Design the first gear of an indexing drive. It is driven by friction alone and must slip when the machine jams.

1. It runs on a steel barrel of 19.96 mm, between two bronze washers of 20.3 mm bore and 26 mm outside, which squeeze it with 1,500 N.
2. Datum: the upper face of the lower washer. The washers may wear by 0.5 mm in all, and the gear then sinks.
3. It meshes with a gear of 47 teeth, module 1, pressure angle 20°, whose axis is 38.5 mm away and whose teeth reach from 0 to 7 mm.
4. Slip torque is 3 to 3.6 N m, in both directions, at 36 rpm.
5. It is fitted through a 35 mm hole.
6. It runs in lithium grease.
7. Yearly need: 60.

The centre distance gives the teeth: 2 x 38.5 - 47 = 30. The tip diameter is 32 mm, which passes the 35 mm hole.

At 3.6 N m the tooth force is 3.6/0.015 = 240 N. Over the 7 mm in mesh, with a form factor of 0.36, that is 240/(7 x 1 x 0.36) = 95 MPa at the root, well within 42CrMo4. The blank is turned, then hobbed, with the teeth thinned by 0.08 mm for backlash.

Both end faces are friction faces, so they stay flat, without a hub or recess. The root circle of 27.5 mm lies outside the 26 mm washers, so these bear on solid metal. The gear is 8 mm wide and still covers its mate when a worn washer lets it sink.

The 20 mm bore runs on the barrel with 0.04 mm of play. It has no keyway, and a 0.5 mm chamfer at one end.

The part in FreeCAD (millimetres):

```python
"""Pinion."""

import math
import FreeCAD as App
import Part
from FreeCAD import Vector

lead_in = 0.5
module = 1
pressure_angle = 20
backlash = 0.08
pinion_teeth = 30
pinion_w = 8
pinion_bore = 20


def polar(radius, angle):
    return Vector(radius * math.cos(math.radians(angle)), radius * math.sin(math.radians(angle)), 0)


def gear_sketch(teeth):
    """Involute teeth, the first one centred on +X."""
    pitch = module * teeth / 2
    base, root, tip = pitch * math.cos(math.radians(pressure_angle)), pitch - 1.25 * module, pitch + module

    def half_tooth(radius):
        roll, at_pitch = math.acos(min(base / radius, 1)), math.radians(pressure_angle)
        return math.degrees((math.pi * module - 2 * backlash) / (4 * pitch) + math.tan(at_pitch) - at_pitch - math.tan(roll) + roll)

    edges = []
    for k in range(teeth):
        middle = 360 * k / teeth
        rising, falling = ([polar(r, middle + side * half_tooth(r)) for r in (root, pitch, tip)] for side in (-1, 1))
        edges.append(Part.Arc(*rising).toShape())
        edges.append(Part.Arc(rising[2], polar(tip, middle), falling[2]).toShape())
        edges.append(Part.Arc(*falling[::-1]).toShape())
        edges.append(Part.Arc(falling[0], polar(root, middle + 180 / teeth), polar(root, middle + 360 / teeth - half_tooth(root))).toShape())
    return Part.Face(Part.Wire(edges))


pinion = gear_sketch(pinion_teeth).extrude(Vector(0, 0, pinion_w))
pinion = pinion.cut(Part.makeCylinder(pinion_bore / 2, pinion_w))
pinion = pinion.cut(Part.makeCone(pinion_bore / 2, pinion_bore / 2 + lead_in, lead_in, Vector(0, 0, pinion_w - lead_in)))

result = pinion
Part.show(result)
```
